The front section of our chassis holds a camera that looks forward along the axis. Datum: the chassis axis and this section's rear face. It slides in a 75 mm bore and may be up to 70 mm long.

The camera is 47 mm across and 20.5 mm deep over its nose, and goes in from the front. From its back comes an M10 stem, 14 mm long, behind a 1.5 mm gasket. A 2 mm pin, 14 mm below the axis, reaches 4 mm behind the camera's back and keeps the picture upright. A wing nut, 26 mm across and 12.5 mm high, holds the stem from behind and is turned by hand. The nose must stay behind the front end.

A finger may push the camera rearward with 50 N. Its 2.8 mm lead leaves through the stem and the nut, and needs room for a loop behind the mount.

The rear face meets a 74/55 mm ring with four M3 holes on a 64 mm circle at 45 degrees, and two pegs, 4 x 1.8 mm, at radius 32.25 mm, 90 and 255 degrees. 25 a year, no moulds.

The camera needs backing over a little less than its own width, so the mount is a disc of 44 mm held to the two rails by necks 12 mm wide. The lead's loop lies behind it and the nut. The disc is 3.5 mm thick and starts 33.5 mm from the rear face. That leaves about 30 mm behind it for the nut and fingers, and puts the camera's nose at 59 mm in a section 60 mm long.

The 50 N push bends the necks. Clamped at the rails, 66 mm apart, they see 50 x 66 / 8 = 412 N mm, about 17 MPa. Radii of 6 mm blend them into the disc.

The centre hole is 10.6 mm for the 10 mm stem, and the pin's hole 2.6 mm. The front ring's 55 mm bore passes the 47 mm camera with 4 mm a side. The rails are 16 mm wide. Sintered PA12 needs no mould, and building upright on the rear ring keeps the rings round.

The part in CadQuery (millimetres):

```python
"""End bay."""

import math
import cadquery as cq

M3_CLEAR = 3.4
LEAD_IN, EDGE_R = 0.4, 0.6
END_BAY = 60
RING_D, RING_BORE, RING_T = 74, 55, 3  # slides in the 75 mm bore of a 3 inch housing tube
RING_PCD = 64
END_RAIL_W = 16
RAIL_FLAT = 33
RAIL_ROOT_R = 1
PEG_SOCKET, PEG_SOCKET_DEPTH = 4.4, 2  # pegs that pilot each joint
PEG_ANGLES = (90, 255)  # not opposite, so that a bay seats one way up only
CARRIER_X, CARRIER_T, CARRIER_D, CARRIER_NECK, CARRIER_BLEND = 33.5, 3.5, 44, 12, 6
PRINT_PLAY = 0.3
STEM_D = 10
DOWEL_AT = 14
DOWEL_CLEAR = 2.6


def on_rim(edge):
    """True for the edges of the outer and bore cylinders, without their short seams."""
    radii = [math.hypot(p.y, p.z) for p in (edge.startPoint(), edge.endPoint())]
    on_cylinder = any(all(abs(r - d / 2) < 0.01 for r in radii) for d in (RING_D, RING_BORE))
    return on_cylinder and (edge.geomType() != "LINE" or edge.Length() > RING_T + 0.01)


def cage(length, rail_width):
    """Two rings and two rails, with the holes and peg sockets of the bay joints."""
    peg_r = (RING_D + RING_BORE) / 4
    peg_places = [(peg_r * math.cos(math.radians(a)), peg_r * math.sin(math.radians(a))) for a in PEG_ANGLES]
    middle = cq.Workplane("XY", origin=(length / 2, 0, 0))
    window = middle.box(length - 2 * RING_T, RING_D, 2 * RAIL_FLAT)
    sides = (
        cq.Workplane("XY", origin=(length / 2, 0, 0))
        .rarray(1, rail_width + RING_D, 1, 2)
        .rect(length - 2 * RING_T, RING_D)
        .extrude(RING_D, both=True)
        .edges("|Z")
        .fillet(RAIL_ROOT_R)
    )
    screw_holes = cq.Workplane("YZ").polarArray(RING_PCD / 2, 45, 360, 4).circle(M3_CLEAR / 2).extrude(length)
    sockets = cq.Workplane("YZ").pushPoints(peg_places).circle(PEG_SOCKET / 2).extrude(PEG_SOCKET_DEPTH)
    return (
        cq.Workplane("YZ")
        .circle(RING_D / 2)
        .circle(RING_BORE / 2)
        .extrude(length)
        .cut(window)
        .cut(sides)
        .edges()
        .filter(on_rim)
        .fillet(EDGE_R)
        .cut(screw_holes)
        .cut(sockets)
        .faces("<X or >X")
        .edges("%CIRCLE")
        .filter(lambda e: e.radius() < PEG_SOCKET)
        .chamfer(LEAD_IN)
    )


neck = (
    cq.Workplane("YZ", origin=(CARRIER_X, 0, 0))
    .rect(CARRIER_NECK, 2 * (RAIL_FLAT + 2 * EDGE_R))
    .extrude(CARRIER_T)
)
bores = (
    cq.Workplane("YZ", origin=(CARRIER_X, 0, 0))
    .circle(STEM_D / 2 + PRINT_PLAY)
    .moveTo(0, -DOWEL_AT)
    .circle(DOWEL_CLEAR / 2)
    .extrude(CARRIER_T)
)
disc = (
    cq.Workplane("YZ", origin=(CARRIER_X, 0, 0))
    .circle(CARRIER_D / 2)
    .extrude(CARRIER_T)
    .union(neck)
    .edges("|X")
    .filter(lambda e: CARRIER_D / 4 < abs(e.Center().z) < RAIL_FLAT - 1)
    .fillet(CARRIER_BLEND)
    .faces("<X or >X")
    .edges()
    .fillet(EDGE_R)
    .cut(bores)
    .edges("%CIRCLE")
    .filter(lambda e: e.IsClosed())
    .chamfer(LEAD_IN)
)

result = cage(END_BAY, END_RAIL_W).union(disc)
```
